Design the cover that closes a small servo from below and keeps splashes off its circuit board. Depths are from its joint with a 40 x 20 mm frame, whose locating lips, 37.3 x 17.3 mm, reach 1.4 mm down inside it and stop 5.1 mm from each corner. A gasket lies round those lips, half of its 0.84 mm room in the cover. The chassis leaves 7.9 mm of depth. Four 2 mm screws at 35 x 15 mm about the middle have 4.5 mm flanges and heads 1.6 mm high; they bear at 3.6 mm with 120 N, each over a 2 x 0.6 O-ring. The board is 15.4 mm wide out to 13.7 mm from the middle, and 7.2 wide from there to 15 at the lead's end and 16 at the motor's. Its top lies against four feet of the frame, a pair at its long edges 12 mm from the middle toward the lead and a pair 1 mm toward the motor. Its underside is at 3.1 and solder pins reach 3.6. The motor's rear boss, 5 mm across, ends at 2.8 in a 5.6 mm hole in the board, 9.8 mm from the middle, and may be pushed down. In the opposite end wall a rubber lead grommet needs a notch 3.4 mm deep and 6.6 wide at its foot, flaring 9 degrees a side, with a flange pocket 8.4 wide and 0.8 deep behind the wall; the frame's lip over it reaches only 0.4 mm down. 100,000 a year.

At this volume the ledges, notch and ring glands should all come from one mould, so the cover is injection moulded in PBT-GF30.

It is 5.3 mm deep with a 1.2 mm floor, which stays 0.5 mm below the solder pins. Recesses 1.7 mm deep at the corners sink the 1.6 mm screw heads, so the servo stands flat. Each hole has a gland 3.4 mm across and 0.47 deep, which squeezes the O-ring by 22%. The flange bears on the ring of plastic round it: 120 N on 6.8 mm² is 18 MPa.

Four ledges end 0.05 mm below the board and shut it in. A hollow 4 mm prop stands 0.15 mm behind the motor's boss and catches it if its fixing lets go.

Above the board the walls are 1.2 to 1.3 mm thick, with 2 degrees of draft outside. The rim is rebated 0.42 mm for the gasket, and the underside is bevelled all round.

The model, in CadQuery:

```python
"""Bottom cover. Z runs up from its underside; the joint with the frame is at FRAME_Z."""

from math import radians, tan
import cadquery as cq

CASE_L, CASE_W, CASE_R = 40, 20, 1
FRAME_Z = 5.3
WALL = 1.3
FLOOR = 1.2
INSIDE_R = 0.3
SLIP = 0.05  # between the ledges and the board
OUTPUT_X = -10
MESH_1 = (0.3, 9, 51, 0.45, 20, 0, 0.24)  # the motor's gear pair; its module and teeth help to place the motor
MESH_4 = (0.6, 9, 27, 0.25, 25, 0.1, 0)  # the output shaft's gear pair, likewise
MIDDLE_X = OUTPUT_X + MESH_4[0] * (MESH_4[1] + MESH_4[2]) / 2
MOTOR_X = MIDDLE_X + MESH_1[0] * (MESH_1[1] + MESH_1[2]) / 2
END_PLAY = 0.15
SCREW_X = 35
SCREW_Y = 15
SCREW_HOLE = 2.2
SCREW_BOSS_D = 3.8
RECESS_W, RECESS_H = 4.9, 1.7
SCREW_GLAND_D = 3.4
SCREW_GLAND_H = 0.47
GASKET_INSET = 0.95
GASKET_R = 0.9
LAND, REBATE_H = 0.55, 0.42  # each side of a joint has half of the gasket's room
LIP_T = 0.8
LIP_PLAY = 0.05
RIM_W = WALL + LIP_PLAY + LIP_T
COVER_DRAFT, COVER_BEVEL = 2, 1.3
DECK_T = 1
MOTOR_L = 16.5
MOTOR_Z = 20
MOTOR_BOSS_H = 1
BOARD_T = 0.8
BOARD_GAP = 0.5
BOARD_Z = MOTOR_Z - MOTOR_L - BOARD_GAP - BOARD_T
LEDGE_XS, LEDGE_T, LEDGE_Y = (-12, 1), 1.2, 6.8  # the board lies between feet of the frame and ledges of the cover
PROP_D, PROP_BORE = 4, 2  # behind the motor
NOTCH_W = 6.6
NOTCH_Z = 1.9
NOTCH_FLARE = 9
GROMMET_W = 8.4
GROMMET_IN = 0.8
GROMMET_SQUEEZE = 0.45
SCREW_PLACES = [(i * SCREW_X / 2, j * SCREW_Y / 2) for i in (-1, 1) for j in (-1, 1)]
UP = (True, True, False)


def level(z):
    return cq.Workplane("XY", origin=(0, 0, z))


def case_outline(inset=0, radius=CASE_R):
    return cq.Sketch().rect(CASE_L - 2 * inset, CASE_W - 2 * inset).vertices().fillet(radius)


def corner_blocks(z, length, width, height, radius):
    """A rounded block centred on each corner of the case."""
    return level(z).pushPoints(corners).box(length, width, height, centered=UP).edges("|Z").fillet(radius)


def room(z, height, inset, boss_d=SCREW_BOSS_D):
    """The inside of a case layer, with a screw boss blended into each corner."""
    bosses = corner_blocks(z, CASE_L - SCREW_X + boss_d, CASE_W - SCREW_Y + boss_d, height, boss_d / 2)
    return level(z).box(CASE_L - 2 * inset, CASE_W - 2 * inset, height, centered=UP).cut(bosses)


def notch(x, width, depth):
    """The grommet's notch, from its foot up. The flare leads the grommet in."""
    height = FRAME_Z - NOTCH_Z + GROMMET_SQUEEZE
    top = width / 2 + height * tan(radians(NOTCH_FLARE))
    return (
        cq.Workplane("YZ", origin=(x, 0, NOTCH_Z))
        .polyline([(-width / 2, 0), (width / 2, 0), (top, height), (-top, height)])
        .close()
        .extrude(depth)
    )


rebate_z, step_z = FRAME_Z - REBATE_H, RECESS_H + FLOOR
corners = [(x * CASE_L / SCREW_X, y * CASE_W / SCREW_Y) for x, y in SCREW_PLACES]
recess_r = RECESS_W - (CASE_L - SCREW_X) / 2
draft = FRAME_Z * tan(radians(COVER_DRAFT))
foot = COVER_BEVEL + draft

part = (
    cq.Workplane("XY")
    .placeSketch(
        case_outline(draft, CASE_R - draft),
        case_outline().moved(cq.Location(cq.Vector(0, 0, FRAME_Z))),
    )
    .loft(ruled=True)
)

# Bevel all round the underside
bevel = (
    cq.Workplane("XY")
    .rect(CASE_L - 2 * foot, CASE_W - 2 * foot)
    .workplane(offset=FRAME_Z)
    .rect(CASE_L - 2 * foot + 2 * FRAME_Z, CASE_W - 2 * foot + 2 * FRAME_Z)
    .loft(ruled=True)
)
part = part.intersect(bevel)

# Corner recesses for the screw heads
part = part.cut(corner_blocks(0, 2 * RECESS_W, 2 * RECESS_W, RECESS_H, recess_r))

# Room for the board, and the rebate for the gasket
rebate = level(rebate_z).placeSketch(case_outline(LAND, GASKET_R + GASKET_INSET - LAND)).extrude(REBATE_H)
lower_room = (
    room(FLOOR, step_z - FLOOR, WALL + LAND, 2 * (recess_r + DECK_T))
    .faces("<Z")
    .edges()
    .fillet(INSIDE_R)
)
part = part.cut(rebate).cut(room(step_z, rebate_z - step_z, WALL)).cut(lower_room)

# Ledges that shut the board in against the frame's feet, and a prop behind the motor
ledge_end = CASE_W / 2 - WALL - LAND
ledges = (
    level(FLOOR)
    .pushPoints([(x, side * (LEDGE_Y + ledge_end) / 2) for x in LEDGE_XS for side in (-1, 1)])
    .box(LEDGE_T, ledge_end - LEDGE_Y, BOARD_Z - SLIP - FLOOR, centered=UP)
)
prop = (
    level(FLOOR)
    .center(MOTOR_X, 0)
    .circle(PROP_D / 2)
    .circle(PROP_BORE / 2)
    .extrude(MOTOR_Z - MOTOR_L - MOTOR_BOSS_H - END_PLAY - FLOOR)
)
part = part.union(ledges).union(prop)

# Notch for the grommet, and room for its inner flange
part = part.cut(notch(-CASE_L / 2, NOTCH_W, RIM_W))
part = part.cut(notch(-CASE_L / 2 + WALL, GROMMET_W, GROMMET_IN))

# Screw holes, each with a gland for its O-ring
screw_holes = level(RECESS_H).pushPoints(SCREW_PLACES).circle(SCREW_HOLE / 2).extrude(rebate_z - RECESS_H)
glands = level(RECESS_H).pushPoints(SCREW_PLACES).circle(SCREW_GLAND_D / 2).extrude(SCREW_GLAND_H)
part = part.cut(screw_holes).cut(glands)

result = part
```
